We need the visible front of a rack-mount RF generator: 480 x 149 mm to suit a JIS metric rack, with other units directly above and below. It lets cooling air in, shows eight lamps and keeps fingers out. People push on it to slide the 23 kg unit home.

Sizes run from the panel's centre, seen from the back.

- Rack screws: x ±232.5, z ±50, heads up to 14 mm. They clamp the rack ears behind the panel, and the panel should come off with them still tight.
- Rack ears: 6 mm thick, M4 threads at x ±232.5, z 0 and ±66.5. Their backs seat on the rack. The screws are M4 x 8.
- Front wall: flat against the panel's back, with an air opening 330 x 40 mm centred on z −43, and 6 mm lamp holes at x −135.5 and −100.5, z 4.5, 14.5, 24.5 and 34.5.

It lives in a room at 5 to 35 °C. Make 300 a year.

A flat plate is enough here, because the wall and the ears back it up when someone pushes. It is 3 mm aluminium, punched and painted. Aluminium will not rust at the edges of the many holes if the paint chips. An M4 x 8 screw through 3 mm leaves 5 mm in the 6 mm ear, so no screw tip lifts the ear off the rack.

The air inlet has 228 holes of 4.5 mm, too small for a finger. They are staggered, with nearest centres 7.1 mm apart, which leaves even webs of 2.6 mm. Together they open 228 × 15.9 = 3,600 mm². The field measures 324.5 x 34.5 mm and lies wholly within the wall's opening.

At each rack screw a notch 15 mm wide runs out to the panel's edge. The screw's head sits in it and bears on the ear, so the panel can come off while the unit stays bolted in.

The lamp holes are 5.5 mm and hide the edges of the 6 mm holes behind.

The model, in build123d:

```python
"""Front panel, lying on its face: its back is at z = 3, and the heights that the brief calls z run along y.

VENT_Z and LAMP_Z count from the panel's lower edge, MID_Z below its centre.
"""

from build123d import *

CUT = Mode.SUBTRACT
T = 1.5
PANEL_T = 3
CLEAR = {3: 3.4, 4: 4.5, 5: 5.5}
HEIGHT = 149
MID_Z = HEIGHT / 2
PANEL_W, RACK_X, RACK_Z = 480, 465, 100  # JIS C 6010 rack face
RACK_NOTCH = 15
PANEL_SCREW_PITCH = 66.5
VENT_D, VENT_PITCH, VENT_COLUMNS, VENT_ROWS, VENT_Z = 4.5, 10, 33, 4, 31.5
LAMP_X, LAMP_Z, LAMP_GRID, LAMP_D = -118, 94, (35, 10, 2, 4), 5.5


def rounds(*steps, mode=Mode.ADD):
    """Cylinders on the z axis: (diameter, from, to)."""
    for d, low, high in steps:
        with Locations((0, 0, (low + high) / 2)):
            Cylinder(d / 2, high - low, mode=mode)


def holes(places, d, depth=T):
    with Locations(*places):
        rounds((d, -depth, 0), mode=CUT)


def vents(place, columns, depth=T, rows=VENT_ROWS):
    holes([place * at for n in (0, 1) for at in GridLocations(VENT_PITCH, VENT_PITCH, columns - n, rows - n)], VENT_D, depth)


with BuildPart() as panel:
    with BuildSketch():
        Rectangle(PANEL_W, HEIGHT)
        with GridLocations(RACK_X + RACK_NOTCH, RACK_Z, 2, 2):
            SlotCenterToCenter(RACK_NOTCH, RACK_NOTCH, mode=CUT)
        with GridLocations(RACK_X, PANEL_SCREW_PITCH, 2, 3):
            Circle(CLEAR[4] / 2, mode=CUT)
        with Locations((LAMP_X, LAMP_Z - MID_Z)), GridLocations(*LAMP_GRID):
            Circle(LAMP_D / 2, mode=CUT)
    extrude(amount=PANEL_T)
    vents(Pos(0, VENT_Z - MID_Z, PANEL_T), VENT_COLUMNS, PANEL_T)

result = panel.part
```
